A rod in a walking robot's lower leg passes a motor's force from a crank to the foot.

- It joins two ball joints whose centres are 205.6 mm apart.
- Each joint is a bought rod end with an M6 female thread. Its shank ends 27 mm from the ball's centre, and the thread is 10 mm deep.
- Load: up to 1.6 kN, push and pull, reversing with each step.
- The joints swivel, so no bending reaches the rod.
- The length must be adjustable when the foot is levelled.
- Dry indoor air.
- Needed: 8,000 a year.

Pushing is the dangerous direction for a slender rod, so I check buckling first. A plain 6 mm steel rod between joints 205.6 mm apart buckles at π² x 210,000 x 63.6 / 205.6² = 3.1 kN, nearly twice the load. Pulling puts 1,600 / 20.1 = 80 MPa on the M6 thread. That is little for a single pull, but the load reverses with each step, and a cut M6 thread lasts only up to about 60 MPa each way.

A thicker rod would not help the threads, for the rod ends take M6 whatever lies between them. A 6 mm rod of C45 with cut threads would be the simplest, but those threads would crack in time. So the rod is of 42CrMo4, quenched and tempered to at least 1,000 MPa. The last 12 mm of each end are turned to 5.3 mm, and the M6 thread is rolled on them after hardening, which raises its crests to 6 mm. Such threads last up to about 100 MPa each way, a quarter more than they carry. Between them the rod stays 6 mm thick, so its buckling load stands.

The shanks leave 205.6 - 54 = 151.6 mm between them. With 9.2 mm screwed into each end the rod is 170 mm long. That leaves 0.8 mm of thread spare at each end for shortening the rod; to lengthen it, the rod ends are screwed out a little. Both threads are right-handed, so turning the rod alone does not change its length. To level the foot, one joint comes off its pin and its rod end is turned by half turns, 0.5 mm each. A locking patch on each of the rod's threads holds the setting.

Each thread is 11 mm long, so that the rod end's 10 mm can be used in full. Behind it 1 mm of the turned end stays bare, where the rolling dies run out. The model draws the threads as plain 6 mm cylinders and leaves out the locking patches.

The part in CadQuery (millimetres):

```python
"""Upper push rod."""

import math
import cadquery as cq

SHIN = 300
ANKLE_FACE = 18
UPPER_DRIVE = (10, -95)
CRANK_HUB_HIGH = 0.5
CRANK_THICK = 5
BALL_WIDE = 11
ROD_END = 27
ROD = 6
BLANK, ROLLED, TURNED = 5.3, 11, 12  # of each end: diameter before its M6 thread is rolled, length of the thread, length turned down
SLEEVE = (10, 24)
CRANK_BALL_Y, FOOT_BALL_Y, ROD_THREAD = ANKLE_FACE + CRANK_HUB_HIGH + CRANK_THICK + BALL_WIDE / 2, (SLEEVE[1] + BALL_WIDE) / 2, 9


def rod_length(drive):
    return round(math.hypot(drive[0], SHIN + drive[1], CRANK_BALL_Y - FOOT_BALL_Y) - 2 * (ROD_END - ROD_THREAD))


def make_push_rod(drive):
    """Of 42CrMo4, quenched and tempered to at least 1,000 MPa before the threads are rolled. They have locking patches, and are drawn as plain cylinders."""
    long = rod_length(drive)
    return (
        cq.Workplane("XY")
        .cylinder(long, BLANK / 2)
        .union(cq.Workplane("XY").cylinder(long - 2 * TURNED, ROD / 2))
        .pushPoints([(0, 0, end * (long - ROLLED) / 2) for end in (1, -1)])
        .cylinder(ROLLED, ROD / 2)
    )


result = make_push_rod(UPPER_DRIVE)
```
